Across the front of a painted corner cupboard, a horizontal seam shows 188 mm above the floor, where a 30 mm thick plinth meets the rail above it. A moulding must hide this seam over the full 1,040 mm of the front. The rail is 86 mm high and changes by about 1 mm in height with the seasons, while its face stays flush with the plinth's. Screws of 4 × 45 mm come through the plinth from behind, 176 mm above the floor, at 130 and 390 mm on each side of the centreline. Nail heads in the rail at 243.5 mm must stay clear. Both ends must keep to 45° lines that pass 522 mm from the centreline at the front's face and widen forwards. Forty are needed a year.

The moulding has to bridge a seam that moves, so it belongs to one side of it only. I fix it to the plinth with glue over the lower 20 mm and four screws. The upper 22 mm laps the rail dry.

It is a pine strip 42 mm high and 21 mm thick, moulded with stock cutter shapes and painted. The lower edge has an 8 mm round. Above that the profile falls back in a round, a cove and a step to 7 mm at the top edge.

The full thickness is therefore reached 8 mm above the lower edge, which is exactly the height of the screws. They pass 30 mm of plinth and enter 15 mm, leaving 6 mm of wood in front of their points. The ends are mitred at 45°, so the strip is 1,086 mm long at its face and 1,044 mm at its back.

The part in FreeCAD (millimetres):

```python
"""Plinth cap.

x runs along the front from its centreline, y up from the cap's top edge, which lies 210 mm above the floor,
and z forwards from the cap's face, which lies 21 mm in front of the plinth's.
"""

import math

import FreeCAD as App
import Part
from FreeCAD import Vector

HALF = 520
THICK = 30
LAND = 2
OUTSIDE = HALF + LAND  # half the cap's length at its back
CAP_H, CAP_T = 42, 21
SCREWS = {"trim": (4, 45)}  # diameter, length
PILOT = {4: 2.8}

# The moulded section: two flats with a step, a cove, a flat and a round nose
end = OUTSIDE + CAP_T + 1
cove = 5 * math.sqrt(0.5)
top = Part.makePolygon([
    Vector(-end, -CAP_H, -8),
    Vector(-end, -CAP_H, -CAP_T),
    Vector(-end, 0, -CAP_T),
    Vector(-end, 0, -14),
    Vector(-end, -5, -14),
    Vector(-end, -5, -13),
    Vector(-end, -17, -13),
])
section = Part.Wire(top.Edges + [
    Part.Arc(
        Vector(-end, -17, -13),
        Vector(-end, -17 - cove, -8 - cove),
        Vector(-end, -22, -8),
    ).toShape(),
    Part.LineSegment(Vector(-end, -22, -8), Vector(-end, -26, -8)).toShape(),
    Part.Arc(
        Vector(-end, -26, -8),
        Vector(-end, 8 - CAP_H, 0),
        Vector(-end, -CAP_H, -8),
    ).toShape(),
])
cap = Part.Face(section).extrude(Vector(2 * end, 0, 0))

# Bevels both ends, from OUTSIDE at the back to OUTSIDE + CAP_T at the face
bevels = Part.Face(Part.makePolygon([
    Vector(-OUTSIDE + 1, -CAP_H - 1, -CAP_T - 1),
    Vector(OUTSIDE - 1, -CAP_H - 1, -CAP_T - 1),
    Vector(OUTSIDE + CAP_T + 1, -CAP_H - 1, 1),
    Vector(-OUTSIDE - CAP_T - 1, -CAP_H - 1, 1),
    Vector(-OUTSIDE + 1, -CAP_H - 1, -CAP_T - 1),
])).extrude(Vector(0, CAP_H + 2, 0))
cap = cap.common(bevels)

# Pilot holes for the screws that go in from the back of the plinth
d, length = SCREWS["trim"]
pilots = [
    Part.makeCylinder(PILOT[d] / 2, length + 1, Vector(x, 8 - CAP_H, -CAP_T - THICK))
    for x in (-390, -130, 130, 390)
]

result = cap.cut(pilots)
Part.show(result)
```
